- Needed: 200 a year, for a cycloidal reducer with a peak output of 1,400 N m.
- Job: hold 60 loose steel pins, 5 × 34.8, on a 140 circle (first at 0°), and pass their load to the housing.
- Datum: joint face with the rear cover, z = 0, plus toward the output.
- Rear cover: pocket 154 diameter, 3 deep. A 148 × 2 O-ring in a groove in its floor seals on the end of the ring's spigot.
- Housing: bore 180 diameter, 16 deep, its floor at z = 32. This joint needs a 148 × 2 O-ring.
- Twelve M8 screws pass through on a 165 circle, first at 15°; two 8 mm dowels at 0° and 180°.
- Two lobed discs orbit inside and sweep a 138.6 circle.
- Play of a pin in its place 0.005; each place within a 0.01 zone.
- The pins must stay put while the discs are being fitted.

The ring is turned from 42CrMo4: a 180 mm body 32 mm long, with a 154 mm spigot of 3 mm behind it. Both fits have 0.01 mm play, so the pins share one axis with cover and housing.

The bore is 139.2 mm. It clears the discs' sweep by 0.3 mm a side, and it lies 0.4 mm inside the pin centres. Each groove therefore wraps more than half a pin. Its mouth is 4.92 mm wide, so a 5 mm pin goes in endways and cannot fall inward. Lands of about 2.3 mm remain between grooves.

A mill does not hold a 0.01 mm zone over 60 grooves. They are reamed under size, then jig-ground by a specialist. A 0.3 mm lead at the spigot end helps the pins in. The O-ring groove lies in the front face, between pins and screws. The screw holes are 9 mm and leave 3 mm of wall outside them.

The part in CadQuery (millimetres):

```python
"""Pin ring. The pin grooves are jig-ground outside the shop, like the lobes, each within a 0.01 zone at its place about the common axis of spigot and body."""

import cadquery as cq

CENTRING = 0.01  # j6 in H6: play of the spigot in the rear cover, and of the body in the housing
EDGE = 0.5  # lead-in and edge break
CLEARANCE = {3: 3.4, 4: 4.5, 5: 5.5, 6: 6.6, 8: 9, 12: 13.5}  # ISO 273 medium
DOWEL_PLAY = 0.2
RING_SCREW_CIRCLE, RING_SCREWS, RING_SCREW_AT, RING_SCREW = 165, 12, 15, 8
RING_DOWEL_D = 8
FACE_RING, FACE_GROOVE_W, FACE_GROOVE_DEPTH = (148, 2), 2.7, 1.5  # O-ring in the front face; the groove for the rear one is in the cover
RING_D = 180
RING_L, RING_PILOT, RING_PILOT_L, RING_BORE = 32, 154, 3, 139.2
RATIO = 59
RING_PINS = RATIO + 1
PIN_CIRCLE = 140
PIN_D = 5
PIN_LEAD = 0.3

RING_SPIGOT = RING_PILOT - CENTRING
RING_SEAT = RING_D - CENTRING
FACE_GROOVE = (sum(FACE_RING) - FACE_GROOVE_W, sum(FACE_RING) + FACE_GROOVE_W)
PIN_RING = [
    (RING_BORE / 2, -RING_PILOT_L),
    (RING_SPIGOT / 2 - EDGE, -RING_PILOT_L),
    (RING_SPIGOT / 2, -RING_PILOT_L + EDGE),
    (RING_SPIGOT / 2, 0),
    (RING_SEAT / 2 - EDGE, 0),
    (RING_SEAT / 2, EDGE),
    (RING_SEAT / 2, RING_L - 1),
    (RING_SEAT / 2 - 1, RING_L),
    (RING_BORE / 2, RING_L),
]

ring = cq.Workplane("XZ").polyline(PIN_RING).close().revolve(360, (0, 0, 0), (0, 1, 0))

ring = (
    ring.faces(">Z").workplane(origin=(0, 0, 0))
    .polarArray(RING_SCREW_CIRCLE / 2, RING_SCREW_AT, 360, RING_SCREWS)
    .hole(CLEARANCE[RING_SCREW])
)
ring = (
    ring.faces(">Z").workplane(origin=(0, 0, 0))
    .polarArray(RING_SCREW_CIRCLE / 2, 0, 360, 2)
    .hole(RING_DOWEL_D + DOWEL_PLAY)
)
ring = (
    ring.faces(">Z").workplane(origin=(0, 0, 0))
    .circle(FACE_GROOVE[1] / 2)
    .circle(FACE_GROOVE[0] / 2)
    .cutBlind(-FACE_GROOVE_DEPTH)
)
ring = (
    ring.faces("<Z").workplane(origin=(0, 0, 0))
    .polarArray(PIN_CIRCLE / 2, 0, 360, RING_PINS)
    .cskHole(PIN_D, PIN_D + 2 * PIN_LEAD, 90)
)

result = ring
```
